A small tracked machine has a central body 110 mm wide with an open channel frame on each side, and we need the members that run straight through and hold the three together. Measured from the machine's centre, the frames' edges meet the body at 55 mm and the inner faces of their 6 mm backs lie at 210 mm. Body walls and frame edges have 10.3 mm holes in line, and the backs have 6.6 mm holes on the same lines. Each member sees up to about 1.5 kN of pull and 1.4 kN across it beside the body. It must always draw the frames tight against the body. One of the four in each machine crosses the sealed interior, where a 9.5 x 2 mm O-ring closes on it at each wall. Outdoor use; 4,000 a year.

The tie has to pull the frames inward, so it must never bottom out between their backs. I make it 418.8 mm long for a 420 mm gap, 0.6 mm short at each end, and an M6 bolt through each back draws the frame up.

Bright S235 bar of 10 mm passes the 10.3 mm holes as it comes, and its smooth surface suits the O-rings. It needs only sawing, chamfering, drilling, tapping and zinc plating. An M6 thread, 13 mm deep in a 17 mm hole, leaves 2 mm of wall. That is 50 mm² of steel. A bolt tightened with 5 N·m pulls about 4.2 kN, more than the 1.5 kN asked, and gives 84 MPa. Beside the body the full section takes the cross load at 18 MPa. An M6 x 16 bolt through the 6 mm back still gets 8.8 mm of thread when the tie lies against the other back and the whole 1.2 mm gap is at this end.

The member that crosses the interior needs one thing more. Its O-rings are pushed on over the ends, and a sharp 10 mm edge there can cut a ring of 9.5 mm bore, which would then leak. So both ends have a smooth chamfer that narrows them to 9 mm over the last 1.5 mm. At the end face it leaves 1.5 mm of wall round the thread, or 35 mm²; even the bolt's whole 4.2 kN would give only 119 MPa there. All four get it, so they stay one part.

The model, in CadQuery:

```python
"""Cross tie."""

import math
import cadquery as cq

FRAME_OUT = 216
FRAME_WALL = 6
TIE_D = 10
TIE_THREAD = 13
TIE_DRILLED = 17
TIE_SHORT = 0.6  # at each end, so that the bolts always draw the frames against the body
TIE_LEAD, TIE_LEAD_D = 1.5, 9  # a chamfer at each end, so that the O-rings go on uncut


def tan(degrees):
    return math.tan(math.radians(degrees))


def turned(corners):
    """The solid of revolution about z of corners (r, z)."""
    return cq.Workplane("XZ").polyline(corners).close().revolve(360, (0, 0, 0), (0, 1, 0))


def tapped(d, pitch, thread, depth):
    """A blind tapped hole from z = 0 down."""
    core = (d - pitch) / 2
    return turned([(0, -depth - core / tan(59)), (core, -depth), (core, -thread), (d / 2, -thread), (d / 2, 0), (0, 0)])


FRAME_IN = FRAME_OUT - FRAME_WALL
TIE_END = FRAME_IN - TIE_SHORT

tie = turned([(0, -TIE_END), (TIE_LEAD_D / 2, -TIE_END), (TIE_D / 2, TIE_LEAD - TIE_END),
              (TIE_D / 2, TIE_END - TIE_LEAD), (TIE_LEAD_D / 2, TIE_END), (0, TIE_END)])
hole = tapped(6, 1, TIE_THREAD, TIE_DRILLED).translate((0, 0, TIE_END))
tie = tie.cut(hole).cut(hole.mirror("XY"))

result = tie
```
